In the small gearbox of a robot's edge brush, three equal stages bring a motor from about 7,900 down to 160 rpm. The motor has a 12-tooth pinion and the output a 44-tooth wheel, both module 0.5, 20° pressure angle. Pinions have a profile shift of +0.3 and wheels −0.3. Please design what runs on the two shafts between them.

The shafts stand in a row, 14 mm apart, and are fixed 2 mm steel pins. The stages are stacked 3 mm apart in height, and the output wheel's teeth are 2.5 mm wide. The walls leave a radius of 12 mm round each pin. The output takes 0.04 N m in normal sweeping and 0.15 N m when the brush jams. There is no oil bath, and the box should be quiet. Two shafts a robot make 120,000 a year.

Equal stages let one part serve both shafts: a 44-tooth wheel with the next stage's 12-tooth pinion below it. One mould then makes all 120,000, and the assembler can't mix them up.

Acetal runs dry on steel pins at these loads, and moulds teeth accurately. Dry against itself it wears faster and can squeak, so the teeth get a little grease for plastic gears at assembly, which needs no bath.

The wheel is 2.5 mm wide. The pinion is 3 mm long, so it spans the 3 mm step between stages and joins the wheel's face. The whole gear is 5.5 mm high and 22.7 mm across, inside the 12 mm radius. The bore is 2.1 mm, for 0.1 mm of play on the pin.

The pinion that drives the output is the weakest. A jam loads it with 0.15 / 0.011 = 14 N, or about 14 / (2.5 × 0.5 × 0.3) = 37 MPa at the tooth root. Normal sweeping gives about 10 MPa. The positive shift thickens its root and leaves 1.5 mm of wall round the bore.

Sharp corners at the tooth roots would raise the stress of a jam by half or more, to 55 MPa and above, and acetal yields at about 65 MPa. The roots are therefore rounded to a radius of 0.15 mm, for which the 0.15 mm of clearance at the mating tips leaves room. Round roots of this size still raise the stress by about 40%, to 52 MPa, which is a fifth below yield.

The model, in CadQuery:

```python
"""Side gear."""

import cadquery as cq
from math import acos, cos, degrees, dist, pi, radians, sin, tan


def polar(angle, r, about=(0, 0)):
    return (about[0] + r * cos(radians(angle)), about[1] + r * sin(radians(angle)))


BACKLASH, SHIFT = 0.1, 0.3  # gear teeth
ROOT_R = 0.15  # rounds the tooth roots, and stays below the mating tips
PIN_D = 2
SIDE_STAGES = [(0.5, 12, 44)] * 3  # 49 to 1
SIDE_LEVELS = [(9.5, 12), (6.5, 9), (3.5, 6)]


def teeth(z, module, count, shift):
    """A spur gear of 20 degrees pressure angle with a tooth on +x."""
    pitch, pressure = module * count / 2, radians(20)
    base, root, top = pitch * cos(pressure), pitch - module * (1.25 - shift), pitch + module * (0.95 + shift)
    half = (module * (pi / 2 + 2 * shift * tan(pressure)) - BACKLASH / 2) / (2 * pitch) + tan(pressure) - pressure
    turn = degrees(ROOT_R / (root + ROOT_R))  # from a flank to the centre of its rounding
    low = (root + ROOT_R) * cos(radians(turn))  # where the rounding meets the flank
    start = max(base, low)
    flank = [(r, degrees(half - tan(acos(base / r)) + acos(base / r))) for r in (start, (start + top) / 2, top)]

    def foot(n, side):
        """The rounding beside a tooth, from its flank to the root."""
        angle = 360 * n / count + side * flank[0][1]
        centre = polar(angle + side * turn, root + ROOT_R)
        return [polar(angle, low), polar(angle - side * (135 - turn / 2), ROOT_R, centre), polar(angle + side * turn, root)]

    outline = cq.Workplane("XY", origin=(0, 0, z)).moveTo(*foot(0, -1)[2])
    for n in range(count):
        rise, fall = ([polar(360 * n / count + side * a, r) for r, a in flank[::-side]] for side in (-1, 1))
        before, after = foot(n, -1), foot(n, 1)
        if n > 0:
            outline = outline.lineTo(*before[2])
        outline = outline.threePointArc(before[1], before[0])
        if dist(before[0], rise[0]) > 0.001:
            outline = outline.lineTo(*rise[0])
        outline = outline.threePointArc(rise[1], rise[2]).lineTo(*fall[0]).threePointArc(fall[1], fall[2])
        if dist(fall[2], after[0]) > 0.001:
            outline = outline.lineTo(*after[0])
        outline = outline.threePointArc(after[1], after[2])
    return outline.close()


wheel = SIDE_STAGES[1]
wheel_level = SIDE_LEVELS[1]
pinion = SIDE_STAGES[2]
pinion_level = SIDE_LEVELS[2]
pin = PIN_D

(a, b), (c, d) = wheel_level, pinion_level
result = (
    teeth(a, wheel[0], wheel[2], -SHIFT)
    .extrude(b - a)
    .union(teeth(c, pinion[0], pinion[1], SHIFT).extrude(a - c))
    .faces(">Z")
    .workplane(origin=(0, 0, b))
    .hole(pin + 0.1)
)
```
